A flight controller, 46 x 72 mm and 70 g, needs a level seat at the centre of a spraying quadcopter, of which 200 are built a year. The seat lies on a plate with a 96 x 116 mm opening (corner radius 30 mm) and M3 threads at (±18, ±66) from the centre, the long way being y. It also carries four M3 posts, 5.5 mm across flats, at (±31, ±48), whose screws enter from below and which hold up the cover and antenna, about 0.3 kg; landings reach 3 g, and signal leads rise from below to both ends of the controller.

The loads are small: 0.4 kg at 3 g is 12 N, and over the 132 mm between the screws that bends a 76 mm wide, 2 mm sheet at about 8 MPa. I rout it from phenolic laminate, 76 x 144 mm, long enough to bridge the opening and reach the threads beyond it.

The deck must lie flat on the plate, so the heads of the post screws have to hang in the opening. At (±31, ±48) they clear its rounded corners by about 3 mm.

Two slots, 36 x 10 mm, sit 47 mm from the centre. They start 6 mm beyond the controller's ends, so the leads come up right at its sockets. All eight screw holes are 3.4 mm, and the corners are rounded to 12 mm.

The model, in CadQuery:

```python
"""Deck."""

import cadquery as cq

CLEAR = {3: 3.4, 4: 4.5, 5: 5.5}
DECK_T = 2
DECK = (76, 144)
DECK_SCREWS = [(x, y) for x in (-18, 18) for y in (-66, 66)]
CANOPY_SCREWS = [(x, y) for x in (-31, 31) for y in (-48, 48)]

deck = (
    cq.Workplane("XY")
    .rect(*DECK)
    .extrude(DECK_T)
    .edges("|Z")
    .fillet(12)
)
slots = (
    cq.Workplane("XY")
    .pushPoints([(0, -47), (0, 47)])
    .slot2D(36, 10)
    .extrude(DECK_T)
)
screws = (
    cq.Workplane("XY")
    .pushPoints(DECK_SCREWS + CANOPY_SCREWS)
    .circle(CLEAR[3] / 2)
    .extrude(DECK_T)
)

result = deck.cut(slots).cut(screws)
```
